Four of these hold each of a gantry's two rails to a steel table. Sizes count from the table and from the rail's middle plane.

- The rail is 60 mm wide. Its underside lies 10 mm above the table and has to be supported.
- Each side of the rail has an 8 mm slot for M6 nuts, 30 mm above the table.
- The table is tapped M6, 50 mm from the middle plane, at two points 74 mm apart.
- A switch flag passes over at 44 mm. A cable chain begins 78 mm from the middle plane.
- Load on one piece, with the drive at its peak: 350 N upward and 300 N along the rail.
- The rail is set parallel before it is clamped.
- 800 a year, for dry halls.

A section like an upside-down T does the whole job, so the foot is extruded in 6063-T6, sawn to 90 mm and drilled. No face needs milling.

The base is 10 mm thick and reaches 12 mm under the rail, which rests on it at the right height. The leg is 8 mm thick and ends 40 mm above the table, 4 mm under the flag. Two M6 screws through it clamp the slot nuts.

The base ends 60 mm from the middle plane, well short of the chain. All holes are 6.6 mm, and the slot lets the rail shift lengthwise.

The upward pull acts in the leg, 16 mm from the table screws: 350 × 16 = 5.6 Nm. Across the two holes 77 mm of width is left, so the stress is 5,600 / (77 × 10²/6) = 4 MPa. The thickness comes from the rail's height, not from strength.

CAD program (CadQuery, mm):

```python
"""Foot. The rail runs along x; y counts from its middle plane, and z from its underside, 10 mm above the table."""

import cadquery as cq

LIFT = 10
CLEAR = {3: 3.4, 4: 4.5, 5: 5.5, 6: 6.6, 8: 8.4, 12: 12.2}
PROFILE_W = 60
SIDE_SLOT_Z = 20
FOOT_IN, FOOT_OUT, FOOT_LEG, FOOT_H = 18, 60, 8, 30
ROUND = 3

length, slot_x, (base_x, base_y) = 90, 37, (37, 50)  # length, slot screws, base screws
leg = PROFILE_W / 2 + FOOT_LEG

foot = (
    cq.Workplane("YZ")
    .moveTo(FOOT_IN, -LIFT)
    .lineTo(FOOT_OUT, -LIFT)
    .lineTo(FOOT_OUT, -ROUND)
    .tangentArcPoint((-ROUND, ROUND))
    .lineTo(leg + ROUND, 0)
    .tangentArcPoint((-ROUND, ROUND))
    .lineTo(leg, FOOT_H - ROUND)
    .tangentArcPoint((-ROUND, ROUND))
    .lineTo(PROFILE_W / 2, FOOT_H)
    .lineTo(PROFILE_W / 2, 0)
    .lineTo(FOOT_IN, 0)
    .close()
    .extrude(length / 2, both=True)
)

# Round holes from a face inward.
base_holes = (
    cq.Workplane("XY")
    .pushPoints([(-base_x, base_y), (base_x, base_y)])
    .circle(CLEAR[6] / 2)
    .extrude(-LIFT)
)
slot_holes = (
    cq.Workplane("XZ", origin=(0, leg, 0))
    .pushPoints([(-slot_x, SIDE_SLOT_Z), (slot_x, SIDE_SLOT_Z)])
    .circle(CLEAR[6] / 2)
    .extrude(FOOT_LEG)
)

result = foot.cut(base_holes).cut(slot_holes)
```
